Until a trip bar frees it, a latch in a circuit breaker holds down a spring-loaded cradle; it turns 15° backward on a 4 mm pin, between sleeves 2.2 mm apart. Measured from that pin, the cradle's nose, 2 mm thick with a radius of 0.8 mm, is centred 1.6 mm forward and 7.2 mm up and pushes upward with 160 N when the breaker is closed, a steel catch with a face 1 mm high blocks the latch 6.5 mm back and 18.2 mm up, on a line rising 20° forward, a return spring's wire presses from behind 5.3 mm up, and a 4 mm stop pin stands 3.1 mm forward and 23.4 mm up. Once the catch drops, the nose alone must push the latch aside at a friction of 0.21, yet the catch should carry no more than about 30 N; 100,000 latches are needed a year.

The latch has to hold 160 N and still let go by itself, so the slope of its hook matters most. With a level hook the nose would push on an arm of 1.6 mm about the pin, while friction takes 8 x 0.21 = 1.7 mm, and the latch would stick. Sloped by 12°, the hook gives an arm of 3.1 mm against 1.6 mm of friction at the nose.

The catch bears 19.3 mm from the pin, so it carries only 160 x 3.1 / 19.3 = 26 N. The hook reaches 0.9 mm past the centre of the nose. The front edge passes 0.8 mm from the stop pin, which limits how far the latch can fall in at reset, and the back has a flat for the spring's wire.

All this is one flat outline, blanked from 2 mm C45 to match the cradle. It is hardened to 50 HRC, as the nose and the catch both slide on its edges under load. The 4.1 mm bore has about 2 mm of metal round it.

The part in CadQuery (millimetres):

```python
"""Latch, with x forward and y up. Its pin is at LATCH (-13.8, 26), not at the origin."""

import math

import cadquery as cq

PLATE = 2
PLAY = 0.1
LATCH = (-13.8, 26)
TRIP_BAR = (-29, 41)
SHOULDER_D = 4
NOSE, NOSE_R, BITE, THROAT, RAMP = (-12.2, 33.2), 0.8, 0.9, 0.7, 12  # the ramp lets the cradle throw off the freed latch
CATCH = 9.2
CATCH_SLANT = 20


def shifted(origin, offset, angle=0):
    """The point at an offset from the origin, the offset turned by the angle."""
    c, s = math.cos(math.radians(angle)), math.sin(math.radians(angle))
    return (origin[0] + offset[0] * c - offset[1] * s, origin[1] + offset[0] * s + offset[1] * c)


LATCH_WIRE = 0.65
LATCH_COIL_R = 3.7
NIB, LATCH_BACK = shifted(TRIP_BAR, (CATCH + PLAY, 0), CATCH_SLANT), LATCH[0] - LATCH_COIL_R + LATCH_WIRE / 2
LATCH_OUTLINE = [(-18.1, 21.8, 4.1), (-9.6, 21.8, 4.1), (-9.6, 29, 2), (NOSE[0] - NOSE_R - THROAT, 30.4, 1), shifted(NOSE, (-NOSE_R - THROAT, NOSE_R), RAMP),
                 shifted(NOSE, (BITE, NOSE_R), RAMP), (-11.6, 45.4, 2), (-13.6, 48.8, 1), (*shifted(NIB, (0, 2.6), CATCH_SLANT), 0.8), NIB,
                 (*shifted(NIB, (5.5, 0), CATCH_SLANT - 7), 0.5), (-14.9, 39, 2), (LATCH_BACK, 35.5, 3), (LATCH_BACK, 30, 2), (-18.1, 28, 4)]


def outline(corners):
    """A polygon with its corners rounded."""
    points = [corner[:2] for corner in corners]
    sketch = cq.Sketch().polygon(points + points[:1])
    for x, y, *radius in corners:
        if radius:
            sketch = sketch.vertices(cq.selectors.NearestToPointSelector((x, y, 0))).fillet(radius[0]).reset()
    return sketch


result = (
    cq.Workplane("XY")
    .placeSketch(outline(LATCH_OUTLINE).push([LATCH]).circle((SHOULDER_D + PLAY) / 2, mode="s").reset())
    .extrude(PLATE / 2, both=True)
)
```
